A straight toothed bar has to carry a colour strip to and fro under a sensor. The datum is the line of its fixing screws, at the bar's mid-length.

Four M4 screws hold it, at ±4 and ±12 mm. They have spacers 7 mm across on the front face and nuts on the rear face, with 8 mm of room between the two. The acetal gear below has 40 teeth of module 1, 20°, is 6 mm wide, and its axis lies 24.5 mm under the datum line. Between the stops the gear's axis passes from 80 mm on one side of mid-length to 84 mm on the other.

The strip is card, 176 x 10 mm, stuck on top. Its underside must be 6 mm above the datum line.

At a stall the gear pushes with 7 N, near the bar's end. The mesh is open and dry. Other builds use the bar too, so it needs M4 holes every 8 mm. Yearly need: 2,000.

The gear's radius is 20 mm, so the pitch line lies 4.5 mm under the screws. Fifty-six teeth make 175.9 mm, which backs the strip over its length and leaves about 4 mm of teeth beyond the gear's axis at the worse end. Twenty-two holes fit on the 8 mm grid.

Nylon runs dry against acetal, and moulding forms teeth and holes together. The bar fills the 8 mm between spacers and nuts. Between the tooth roots and the holes 1.2 mm of wall remains.

The back is the thickest part, so 21 cores, 2.4 mm wide and 6 mm deep, enter from the rear face between the holes. They keep it from sinking and leave the front face closed.

The teeth part with 7 x tan 20° = 2.5 N, up to 72 mm past the last screw. With moist nylon the end lifts about 0.6 mm, out of 2 mm of engagement. That is the cost of a plastic bar. Each tooth is 0.1 mm thin for backlash.

The model, in CadQuery:

```python
"""Rack. The row of holes lies on y = 0, the teeth point to -y, and the show face is on z = 0."""

from math import pi, radians, tan
import cadquery as cq

GRID = 8
HOLE = 4.1
MODULE, PRESSURE_ANGLE, BACKLASH = 1, 20, 0.2
TOOTH_PITCH = pi * MODULE
RACK_TEETH, RACK_W, RACK_HOLES = 56, 8, 22
RACK_L = RACK_TEETH * TOOTH_PITCH
RACK_BACK, RACK_LINE = 6, 4.5  # from the row of holes up to the back, and down to the pitch line
RACK_CORE_D, RACK_CORE_Z, RACK_CORE_DEPTH = 2.4, 3.2, 6


def row(count, pitch):
    return [(k - (count - 1) / 2) * pitch for k in range(count)]


flank = tan(radians(PRESSURE_ANGLE))
half = TOOTH_PITCH / 4 - BACKLASH / 4
tip, root = -RACK_LINE - MODULE, -RACK_LINE + 1.25 * MODULE
teeth = [(x + side * (half + (y + RACK_LINE) * flank), y) for x in row(RACK_TEETH, TOOTH_PITCH) for side, y in ((-1, root), (-1, tip), (1, tip), (1, root))]
rack = (
    cq.Workplane("XY")
    .polyline([(-RACK_L / 2, root), *teeth, (RACK_L / 2, root), (RACK_L / 2, RACK_BACK), (-RACK_L / 2, RACK_BACK)])
    .close()
    .rarray(GRID, 1, RACK_HOLES, 1)
    .circle(HOLE / 2)
    .extrude(-RACK_W)
)
cores = (  # cored from behind
    cq.Workplane("XY", origin=(0, RACK_CORE_Z, -RACK_W))
    .rarray(GRID, 1, RACK_HOLES - 1, 1)
    .circle(RACK_CORE_D / 2)
    .extrude(RACK_CORE_DEPTH)
)

result = rack.cut(cores)
```
